Upright lifting screw in a bed's foot end. Heights are from the floor of the beam that carries it.

- A thrust bearing (bore 10) and a washer (bore 10.5, outside 20) stand on that floor, their top at +11. They carry the screw.
- Below, a bevel gear with a 10 mm bore sits from -54 to -35.5, held by a 3 mm cross pin at -39. Nothing may reach below the gear.
- At the top, a bush with a 12 mm bore, 10.5 mm high, lies under a cover at +298.5.
- The nut, 26 mm across at its narrowest and 30 mm high, travels from +40 (underside) to +280 (top). Two 5 mm cross pins, at +37.5 and +282.5, stop it.
- The nut pulls down with up to 2,000 N, and the screw must hold this by itself.
- Torque up to 16.5 N·m if the handle is forced against a stop.
- 2,000 a year.

Holding without a brake settles the thread. Tr 18 x 4 has a lead angle of 4.5 degrees, below the friction angle, and moves the nut 210 mm in 52.5 turns. I roll it on C45 rod, then turn the ends and blacken the piece.

The lower journal is 9.98 mm, a close fit in bearing and gear. The step up to 18 mm makes a shoulder 4 mm wide that stands on the washer. The journal is also the weakest place: 16.5 N·m gives about 113 MPa in shear at the 3 mm pin hole. The top journal is 11.8 mm across and 10 mm long, loose enough to turn freely in its bush.

The stops are pins through 5 mm cross holes, so the nut can be run on before they go in. The screw is 351.5 mm long, with 276.5 mm at thread diameter.

CAD program (CadQuery, mm):

```python
"""Foot screw, upright. The beam's floor, from which the brief counts heights, is at z = 430 (FLOOR_Z)."""

import cadquery as cq

FOOT_TOP = 730
DROP, RISE = 55, 155         # the nut's travel below and above NUT_Z
BEAM, BEAM_Z = (40, 20, 3), 427
FLOOR_Z = BEAM_Z + BEAM[2]
BAND = (52.5, 5.5, 1.5)
GEAR_Z = 367
THREAD_D = 18
JOURNAL = 9.98
TOP_JOURNAL = (11.8, 10)
THRUST, THRUST_WASHER = (10, 24, 9), (10.5, 20, 2)  # 51100, whose seat has 1 more bore; ISO 7089 M10
NUT = (29, 64, 30)
NUT_Z = 470 + DROP
STOP_PIN = (5, 28)           # across the screw, below and above the nut's travel
STOP_Z = (NUT_Z - DROP - STOP_PIN[0] / 2, NUT_Z + RISE + NUT[2] + STOP_PIN[0] / 2)
GEAR_FRONT = 9
GEAR_PIN_AT = 24
GEAR_PIN = 3


def cross_bore(x, z, d, length=100):
    """A hole along y."""
    return cq.Workplane("XZ").center(x, z).circle(d / 2).extrude(length / 2, both=True)


def turned(*points):
    """A round piece from its half profile (r, z)."""
    return cq.Workplane("XZ").polyline(points).close().revolve(360, (0, 0, 0), (0, 1, 0))


SCREW_FOOT, SHOULDER_Z = GEAR_Z + GEAR_FRONT, FLOOR_Z + THRUST[2] + THRUST_WASHER[2]


def screw_top(top):
    return top - BAND[2] - 1


def thread_top(top):
    return screw_top(top) - TOP_JOURNAL[1]


SCREW_PINS = [(0, GEAR_Z + GEAR_PIN_AT, GEAR_PIN), *[(0, z, STOP_PIN[0]) for z in STOP_Z]]
top = FOOT_TOP

# Its lower shoulder stands on a washer that backs the thrust bearing, and its top runs in a bush
low, high, end = JOURNAL / 2, TOP_JOURNAL[0] / 2, screw_top(top)
screw = turned((0, SCREW_FOOT), (low - 0.5, SCREW_FOOT), (low, SCREW_FOOT + 0.5), (low, SHOULDER_Z), (THREAD_D / 2, SHOULDER_Z),
               (THREAD_D / 2, thread_top(top)), (high, thread_top(top)), (high, end - 0.5), (high - 0.5, end), (0, end))
for x, z, d in SCREW_PINS:
    screw = screw.cut(cross_bore(x, z, d))

result = screw
```
